Wanted: the eccentric that drives a spray pump's plunger, 40,000 a year. The plunger is 14 mm thick and pumps at both ends; each end should displace 2 L/min at 3,000 rpm. At 6 bar it pushes back with 92 N.

The motor's shaft is 5 mm thick with a flat 2 mm from its axis. From its free end, the flat runs for 10 mm and the motor's face follows at 13 mm. A ball bearing 12 x 18 x 4 mm turns on the eccentric, level with the last 4 mm of the shaft, and rolls in the plunger's slot. Everything that turns has to stay within a 24 mm bore around the shaft. A worn seal may let some pesticide in.

2 L/min at 3,000 rpm is 667 mm³ a stroke. Over the plunger's 154 mm² that makes 4.3 mm, so I set the throw at 2.2 mm for a stroke of 4.4. The bearing then sweeps 9 + 2.2 = 11.2 mm from the shaft, inside the 12 mm there are.

The piece is a plain cylinder with an off-centre D-shaped hole, the same all along its length. A powder press makes that in one stroke, flat included, so I sinter it, in stainless steel because of the leaks.

It is 10 mm long and uses all of the shaft's flat, though the bearing needs only 4 mm. The hole is 5.03 mm, with its flat 2.015 mm from the axis, so the piece slides on to the shaft and is glued there, as the bearing is to the piece. A press fit would be too tight: 0.03 mm on 5 mm stretches the hole by up to 0.6%, while sintered stainless steel yields at about 0.2%, so the thin side might crack. The outside is 11.96 mm, which leaves a film of adhesive under the bearing.

I put the flat on the thick side. The thin side keeps 1.3 mm of wall. The torque, 92 N x 2.2 mm = 0.2 N m, goes through the flat.

The part in FreeCAD (millimetres):

```python
"""Pump cam, about the shaft's axis. The shaft's free end is at z = 1, and the motor lies toward +z."""

import FreeCAD as App
import Part
from FreeCAD import Vector

THROW = 2.2
CAM_D = 11.96
CAM_Z = (1, 11)
PUMP_SHAFT = 5
PUMP_FLAT = 2


def shaft_section(z0, z1, play=0):
    shaft = Part.makeCylinder((PUMP_SHAFT + play) / 2, z1 - z0, Vector(0, 0, z0))
    flat = PUMP_FLAT + play / 2
    return shaft.cut(Part.makeBox(10, 5 - flat, z1 - z0, Vector(-5, flat, z0)))


cam = Part.makeCylinder(CAM_D / 2, CAM_Z[1] - CAM_Z[0], Vector(0, THROW, CAM_Z[0]))
result = cam.cut(shaft_section(*CAM_Z, 0.03))   # room for adhesive
Part.show(result)
```
